The shaft joins a drone motor's rotor to its propeller and turns at up to 14,000 rpm. All heights are from the motor's mounting face.

- **Bearings:** 5 mm bores, at 2 to 7 and 18 to 23. The shaft must slide out of them for service.
- **Below:** a low-head M3 screw, 6 mm long, bears on the lower inner ring and carries the thrust.
- **Preload:** a 0.8 mm washer lies on the upper bearing. Above it an O-ring of 1.5 cord needs a gap of 1.1.
- **Rotor cap:** bore 5.5, from 26.8 to 31. It must never slip or tilt.
- **Propeller:** bore 5, resting on the cap from 31 to 39, under an M5 nut 6.6 high.

The propeller pulls up with 45 N. The cap drives it by friction under the nut. The motor works outdoors and gets knocked. 4,000 a year.

Three seats on one axis decide how well the rotor runs, so the shaft is turned from both ends, hardened, and then ground on all three. Stainless steel 420 hardens and stands damp.

From below: a 4.99 mm journal slides in both bearings. A collar of 7.5 mm starts at 24.9, which is the upper bearing plus washer and gap. It presses the O-ring, and its top face carries the cap at 26.8. The cap's seat is 5.53, a press of 0.03. Above it the propeller is centred on 4.98.

The M5 thread starts at 38, a millimetre inside the propeller's hub, so the nut always tightens on the hub. The shaft ends at 47.5, about 2 mm past the nut. The groove before the thread is 3.9 mm. The 45 N gives under 4 MPa there, so the nut's clamping force is its main load.

The M3 thread in the lower end is 7.5 deep for the 6 mm screw. The upper end has a 2 mm hole.

The part in build123d (millimetres):

```python
"""Motor shaft."""

from build123d import *

STATOR_H = 15
STATOR_Z = 8
BEARING_BORE = 5
JOURNAL_D = BEARING_BORE - 0.01
LOW_BEARING_Z = 2
Z_TUBE = STATOR_Z + STATOR_H
CAP_HUB_Z = 31
CAP_SEAT_Z = 26.8
CAP_BORE = 5.5
PRELOAD_WASHER_T = 0.8
O_RING_GAP = 1.1
COLLAR_Z = Z_TUBE + PRELOAD_WASHER_T + O_RING_GAP
SHAFT_TOP, SHAFT_THREAD_Z, COLLAR_D, SHAFT_PRESS, PROP_SEAT_D = 47.5, 38, 7.5, 0.03, 4.98  # seat for the standard 5 mm propeller bore
SHAFT_RELIEF_D, SHAFT_RELIEF_W, SHAFT_TAP, SHAFT_DRILL, SHAFT_TIP_HOLE = 3.9, 1.5, 7.5, 10, (2, 5)
LEAD_IN = 0.3


def turned(profile):
    """The section of a round piece from (diameter, z) corners."""
    with BuildSketch(Plane.XZ) as section:
        Polygon(*[(d / 2, z) for d, z in profile], align=None)
    return section.sketch


seat, (tip_d, tip_depth) = CAP_BORE + SHAFT_PRESS, SHAFT_TIP_HOLE
tapped = [(0, SHAFT_DRILL + 0.75), (2.5, SHAFT_DRILL), (2.5, SHAFT_TAP), (3, SHAFT_TAP), (3, 0)]
journal = [(JOURNAL_D - 2 * LEAD_IN, LOW_BEARING_Z), (JOURNAL_D, LOW_BEARING_Z + LEAD_IN), (JOURNAL_D, COLLAR_Z), (COLLAR_D, COLLAR_Z), (COLLAR_D, CAP_SEAT_Z)]
nose = [(seat, CAP_SEAT_Z), (seat, CAP_HUB_Z - 0.7), (PROP_SEAT_D, CAP_HUB_Z - 0.2), (PROP_SEAT_D, SHAFT_THREAD_Z - SHAFT_RELIEF_W), (SHAFT_RELIEF_D, SHAFT_THREAD_Z - SHAFT_RELIEF_W), (SHAFT_RELIEF_D, SHAFT_THREAD_Z),
        (5, SHAFT_THREAD_Z), (5, SHAFT_TOP - 0.6), (3.8, SHAFT_TOP), (tip_d, SHAFT_TOP), (tip_d, SHAFT_TOP - tip_depth), (0, SHAFT_TOP - tip_depth - 0.3 * tip_d)]
with BuildPart() as shaft:
    revolve(turned([(d, LOW_BEARING_Z + z) for d, z in tapped] + journal + nose), Axis.Z)

result = shaft.part
```
